A drone's arm is made of two carbon tubes in line, and your part joins them. The inboard tube is 54 mm outside and 52 inside, and ends at x = 0. The outboard tube is 38 outside and 36 inside, and starts at x = 16.5. The rotor's axis lies at x = 218.5 and pulls up with 60 N at most.

Two power wires of 3.4 mm and a signal lead of 2 mm run through the middle. The arm hangs in the rotor's wash, so the outside should run smoothly from one tube to the other. It lives outdoors. Every gram counts, since there are six on each aircraft and 200 aircraft a year.

The part is a hollow cone with a sleeve at each end, and turning gives both sleeves true to one axis. I choose 6061, with a wall of 1.2 mm, thicker at the two shoulders. It is thinner in one place, the root of the small sleeve, with 0.84 mm between the corner outside and the slanting bore.

The sleeves go inside the tubes, so the outside stays flush. They are 51.6 and 35.6 mm in diameter, which leaves 0.2 mm all round for adhesive, and each has a lap of about 22 mm. A narrow 54 mm land stops the large tube, and the cone then falls to 38 mm over 16 mm.

Aluminium corrodes where it touches carbon in the wet, and on a bare part the tubes' cut ends would bear on metal at both shoulders. So I have the part anodised all over before it is bonded, and the film left unsealed, so that adhesive and paint grip it. The adhesive is carried over both shoulders and seals the tubes' cut ends. Where a tube pushed home squeezes it thin, the anodised film still parts carbon from metal.

The bending where the small tube starts is 60 N × 202 mm = 12 N m. That puts 11 MPa in the small sleeve and about 0.6 MPa of shear in its adhesive. Across the 0.84 mm at the sleeve's root it is about 15 MPa, and even three times that in the sharp corner is under half of the 97 MPa or so that 6061-T6 stands in fatigue. Anodising may take a third off those 97, and the 65 MPa left are still well above the corner's 45. So strength isn't the limit; 1.2 mm is chosen as a wall that can still be turned and handled. The bore is 33 mm at its narrowest and follows the cone, with plenty of room for the wires.

CAD program (build123d, mm):

```python
"""Arm reducer. It lies along x, which counts from the aircraft's centre: the brief's x = 0 is at 531.5 here."""

import math
from build123d import *

GLUE = 0.2  # bond line
STUB_D = 78
BOND_L = 22
ARM_THICK_D, ARM_THIN_D, ARM_TUBE_WALL = 54, 38, 1
ARM_STEPS = [(373, STUB_D), (407, ARM_THICK_D), (532, ARM_THICK_D), (548, ARM_THIN_D)]
CONE_WALL = 1.2
THICK_LAP_D, THIN_LAP_D = (d - 2 * ARM_TUBE_WALL - 2 * GLUE for d in (ARM_THICK_D, ARM_THIN_D))


def outline(points, plane=Plane.XY):
    with BuildSketch(plane) as sketch:
        with BuildLine():
            Polyline(*points, close=True)
        make_face()
    return sketch.sketch


def cone_profile(start, end, lap):
    """Outside and inside as (x, radius) of a cone between two of the arm's steps, and of the lap that follows it into a tube."""
    (x0, d0), (x1, d1) = start, end
    slope, tail, bore = (d0 - d1) / 2 / (x1 - x0), x1 + BOND_L, lap / 2 - CONE_WALL
    inner = d0 / 2 - CONE_WALL * math.hypot(1, slope)
    bore_at = lambda radius: (x0 + (inner - radius) / slope, radius)
    return [(x0, d0 / 2), (x1, d1 / 2), (x1, lap / 2), (tail - 0.4, lap / 2), (tail, lap / 2 - 0.4)], bore_at, [(x1 - 2, inner - slope * (x1 - 2 - x0)), (x1, bore), (tail, bore)]


def reducer_profile():
    """Outside and inside as (x, radius), each from the thick tube outward."""
    outside, bore_at, lap = cone_profile(*ARM_STEPS[2:], THIN_LAP_D)
    step, r = ARM_STEPS[2][0], THICK_LAP_D / 2
    return [(step - BOND_L, r - 0.4), (step - BOND_L + 0.4, r), (step - 0.5, r), (step - 0.5, ARM_THICK_D / 2), *outside], [(step - BOND_L, r - CONE_WALL), bore_at(r - CONE_WALL), *lap]


# Anodised all over before it is bonded; the adhesive also covers both shoulders, and seals the tubes' cut ends.
outside, inside = reducer_profile()
with BuildPart() as reducer:
    revolve(outline(outside + inside[::-1]), Axis.X)

result = reducer.part
```
